A patrol robot's rear axle hangs on two of these arms, one each side. We need 200 a year.
- Datum: the arm's pivot axis, which runs across the robot.
- Front neighbour: a pivot block whose rear face is 25 behind the datum. The face is 30 high and 25.6 wide, centred on the datum's height.
- Axle: its flat seat, 30 wide and 90 long, is centred 215 behind the datum and lies 15 below it. Two vertical M8 bolts pass down through the arm into the seat, 32 before and behind the axle.
- A cross tube, 30 square, meets the arm's inner side 63 behind the datum. It brings in the damper's force.
- Worst load: 1,620 N upward at the axle, when one wheel hits a pothole.
- Swing: about 8 degrees each way, in road spray.

Bending is greatest where the cross tube joins: 1,620 N x (215 - 63) mm = 246 N m. A square tube of 30 x 30 x 2 has a section modulus of about 1,815 mm³, which gives 136 MPa. Mild steel S235 is enough, and it welds easily to the block and the cross tube.

Thirty square also suits its neighbours. The underside lands on the axle seat, and the side takes the cross tube's end. That side is flat for only 22 between its rounded corners, so the weld must fill the grooves they leave at the cross tube's top and bottom walls. The pivot block is narrower than the arm: the side walls stand 2.2 out from it on each side, and a fillet weld in each step joins them.

The piece is sawn square to 240 long. It starts against the pivot block and ends 265 behind the pivot, 5 past the axle seat. There is nothing to bend.

Two holes of 14.3 go through top and bottom, 158 and 222 from the front end, at the axle bolts. They are larger than an M8 bolt needs because each takes a welded-in sleeve. Without it, a tightened bolt would squash the 2 mm walls. Both holes lie near the axle, where little bending is left.

The part in OpenSCAD (millimetres):

```openscad
// Trailing arm. Z runs rearward from its front end, which lies 25 behind the pivot axis; X is up.

$fn = 96;

WHEELBASE = 680;
MAST_Y = 500;
TUBE = 30;
TUBE_WALL = 2;
TUBE_R = 4;
SLEEVE_DRILL = 14.29;  // for the M8 sleeves, welded into the tubes at each bolt and dressed flush
MAST_BOLT_Y = 70;
POST_Y = MAST_Y - MAST_BOLT_Y;
SWING_Y = POST_Y + 35;
AXLE_BOLT = 32;

length = WHEELBASE + 25 - SWING_Y;
eps = 1;

// Through a frame tube, for the sleeves.
module cross_holes(levels) {
    for (z = levels)
        translate([0, 0, z])
            rotate([0, 90, 0])
                cylinder(d = SLEEVE_DRILL, h = TUBE + 2 * eps, center = true);
}

module rectangle(width, height, radius) {
    offset(r = radius)
        square([width - 2 * radius, height - 2 * radius], center = true);
}

difference() {
    linear_extrude(height = length)
        difference() {
            rectangle(TUBE, TUBE, TUBE_R);
            rectangle(TUBE - 2 * TUBE_WALL, TUBE - 2 * TUBE_WALL, TUBE_R - TUBE_WALL);
        }
    cross_holes([for (s = [1, -1]) WHEELBASE + s * AXLE_BOLT - SWING_Y - 25]);
}
```
